A stage light stands on two legs that swing on common pivots and fold together when it hangs. This is the leg nearer the head. The datum is the pivot axis, with x measured from the light's middle plane.

Requirements:
- Turn on M8 studs, between 25 mm rubber washers. The washers on the head end at x = ±112.35 mm.
- Clear the head and its plugs, which sweep a radius of 149 mm within x = ±40 mm.
- Fold inside the other leg, whose crossbar has its inner face at 164.5 mm and whose sides are at x = ±107.8 mm near that crossbar.
- When folded, clear a clamp bolt on the middle of that crossbar. Its head and washer stand 8.4 mm inward and are 20 mm wide.
- Rest steadily on the floor under 19 N.
- Indoor stage use; 10,000 needed a year.

Two things compete for the middle of this leg: the head sweeping at 149 mm and a bolt head reaching in to 156.1 mm. A straight crossbar fits between them only at about 152 mm, which shortens the leg and narrows the stand, so the bar steps.

Its outer parts run at 161 mm and form two separate feet. The middle steps 9 mm toward the pivot. There its faces lie at 150.5 and 153.5 mm, so it clears the head by 1.5 mm and the bolt by about 2 mm. The feet's outer edges swing at 163 mm, inside the other crossbar's 164.5.

The part is S235 strip, 25 × 3 mm, blanked, bent and powder coated. The 19 N floor load is small for that section. The eyes are rounded to the washers' 25 mm, with 8.5 mm holes, and stay flat for 24 mm below the pivot. A 10.5 mm hole sits in the middle of the bar.

CAD program (OpenSCAD, mm):

```openscad
// Inner yoke.

$fn = 96;

PAD_X = 111.5;
STRIP_W = 25;
STRIP_T = 3;
BEND_R = 4.5;
EYE_L = 24;
PIVOT_D = 8.5;
CLAMP_D = 10.5;  // the clamp hole takes an M10 bolt
FRICTION_SQUEEZED = 0.85;
WASHER_T = 1.6;
INNER_X = PAD_X + FRICTION_SQUEEZED + STRIP_T / 2;
OUTER_X = INNER_X + FRICTION_SQUEEZED + STRIP_T;
INNER_L = 161;
STEP = 9;
// starts above the eyes, whose outline trims the legs
INNER_PATH = [[INNER_X, STRIP_W], [INNER_X, -EYE_L], [102, -INNER_L], [57, -INNER_L], [37, STEP - INNER_L]];
KNOB_X = OUTER_X + STRIP_T / 2 + WASHER_T;

points = concat(
    INNER_PATH,
    [for (i = [len(INNER_PATH) - 1 : -1 : 0]) [-INNER_PATH[i][0], INNER_PATH[i][1]]]
);

// area within the bent path, grown by d
module path_area(d) {
    r = BEND_R + STRIP_T / 2;
    offset(r = r + d)
        offset(r = -2 * r)
            offset(delta = r)
                polygon(points);
}

module strip() {
    rotate([90, 0, 0])
        linear_extrude(STRIP_W + 2, center = true)
            difference() {
                path_area(STRIP_T / 2);
                path_area(-STRIP_T / 2);
            }
}

// side view: round eyes, strip width and pivot hole
module side_outline() {
    difference() {
        union() {
            circle(d = STRIP_W);
            translate([-STRIP_W / 2, -INNER_L - STRIP_T])
                square([STRIP_W, INNER_L + STRIP_T]);
        }
        circle(d = PIVOT_D);
    }
}

module clamp_hole() {
    translate([0, 0, -INNER_L])
        cylinder(d = CLAMP_D, h = INNER_L);
}

difference() {
    intersection() {
        strip();
        rotate([90, 0, 90])
            linear_extrude(2 * KNOB_X, center = true)
                side_outline();
    }
    clamp_hole();
}
```
